This part is the single upright of a drone's landing leg, splayed 30° from vertical. Along its own axis, measured from the centre of the skid, it enters a fitting with a 22.2 mm bore from 10 to 36 mm, where a 3 mm cross pin sits at 24 mm. At the top it enters a socket of the same bore from 200 to 238 mm, crossed by M3 bolts at 210 and 229 mm; pin and bolts all run parallel to the skid. The skid takes 150 N straight up in a hard landing, at worst 163 mm from this part. The aircraft needs two, so 200 are made a year, and every gram counts.

The worst bending is at the upper socket's mouth. Across the leg it is 150 × sin 30° × 0.200 = 15 N m. The off-centre push adds 150 × 0.163 × cos 30° = 21 N m in the other direction, so together they make 26 N m.

Bending comes from both directions, with twist as well, so a round tube suits it. One of 22 mm with a 1 mm wall has a section modulus of 331 mm³, which gives 78 MPa. I choose 7075-T6 for its reserve in landings harder than this one. The tube weighs about 42 g.

It is sawn to 228 mm, which fills both bores to their ends. The 0.2 mm difference in diameter leaves a bond line. Three cross holes are drilled in one jig, so they stay in line: 3.1 mm for the pin, 14 mm from the lower end, and 3.4 mm for the bolts, at 200 and 219 mm. Black anodising follows.

CAD program (build123d, mm):

```python
"""Strut. It lies along x, which runs up from its lower end; x = 0 is 10 mm up the strut's axis from the centre of the skid."""

from build123d import *

CLEAR = {3: 3.4, 4: 4.5}
DOWEL_SLIP = 3.1
TUBE_WALL = 1
STRUT_D, STRUT_FROM, SOCKET_AT, SOCKET_DEPTH = 22, 10, 200, 38
SOCKET_BOLTS = (10, 29)
TEE_PIN = 24
STRUT_L = SOCKET_AT + SOCKET_DEPTH - STRUT_FROM
STRUT_HOLES = [(TEE_PIN - STRUT_FROM, DOWEL_SLIP), *((SOCKET_AT + along - STRUT_FROM, CLEAR[3]) for along in SOCKET_BOLTS)]
d = STRUT_D
length = STRUT_L
wall_holes = ()
cross_holes = STRUT_HOLES

with BuildPart() as part:
    with BuildSketch(Plane.YZ):
        Circle(d / 2)
        Circle(d / 2 - TUBE_WALL, mode=Mode.SUBTRACT)
    extrude(amount=length)
    for x, hole, side in wall_holes:
        with Locations((x, 0, side * d / 2)):
            Cylinder(hole / 2, d / 2, mode=Mode.SUBTRACT)
    for x, hole in cross_holes:
        with Locations((x, 0, 0)):
            Cylinder(hole / 2, 2 * d, rotation=(90, 0, 0), mode=Mode.SUBTRACT)

result = part.part
```
